The tilt motor of a toy-sized camera needs a slipping clutch, so that a finger on the camera can't break its gearbox. This part sits on the motor shaft and carries the clutch's rubber ring. Lengths are from the gear's motor-side face.

- Shaft: 2.0 mm, with a flat 0.5 mm from its centre, usable from 0 to 3.7 mm.
- The gear around it has a 5.7 mm bore up to 2.5 mm, flared to 6.3 mm over its first 0.5 mm, then a 4.25 mm bore up to 3.7 mm. It must run true on this part while slipping.
- The ring is an O-ring of 4 mm inner diameter and 1 mm cord, greased.
- Slip is wanted at about 0.02 N m, between ring and plastic and never on the shaft.
- It is pushed on by hand.
- Make 100,000 a year.

The slip torque comes from how hard the ring is squeezed, so the ring's seat is the size that matters. A seat of 4.1 mm in the 5.7 mm bore leaves 0.8 mm for a 1 mm cord, a squeeze of 20 %. In the usual 70 Shore rubber that presses the ring on its seat with about 10 N. Greased, at a friction of 0.25 and a radius of 2.05 mm, it would slip at about 0.005 N m, a quarter of what is wanted. Rubber of 90 Shore is nearly four times as stiff, so the ring must be ordered in that. I expect about 0.02 N m from it; it has to be measured with the chosen grease.

The same 4.1 mm seat runs on to guide the gear's narrow bore. A flange of 5.55 mm, 1.1 mm wide, guides the wide one over the 0.6 mm beyond its flare. Each has 0.15 mm of play, and the ring is caught between flange and gear.

The D-shaped bore is 0.01 mm tight all round, a push fit, and its flat takes the torque. That is roughly 35 N on half the flat, about 11 MPa on average. Acetal bears this easily and slides well against the gear. I mould the part wholly in one half of the tool, so no parting line crosses the seat and cuts the ring.

CAD program (CadQuery, mm):

```python
"""Clutch hub. Along z from the gear's motor-side face. The gear runs on both its steps, and the O-ring lies between them."""

import math

import cadquery as cq

GEAR_W = 2.5
PINION_HUB = 1.2
D_SHAFT = 2.0
D_FLAT = 0.5
CLUTCH_BORE, CLUTCH_SEAT, CLUTCH_FLANGE, CLUTCH_PLAY = 5.7, 4.1, 1.1, 0.15  # a greased O-ring of 90 Shore, squeezed 20 %, drives the gear and slips at about 0.02 N m


def d_profile(grow=0.0):
    radius, flat = D_SHAFT / 2 + grow, D_FLAT + grow
    half = math.sqrt(radius**2 - flat**2)
    return cq.Workplane("XY").moveTo(flat, -half).threePointArc((-radius, 0), (flat, half)).close()


flange, seat, top = (CLUTCH_BORE - CLUTCH_PLAY) / 2, CLUTCH_SEAT / 2, GEAR_W + PINION_HUB
clutch = (
    cq.Workplane("XY")
    .circle(flange)
    .extrude(CLUTCH_FLANGE)
    .faces(">Z")
    .workplane()
    .circle(seat)
    .extrude(top - CLUTCH_FLANGE)
    .faces(">Z")
    .chamfer(0.3)
    .cut(d_profile(-0.01).extrude(top))
)

result = clutch
```
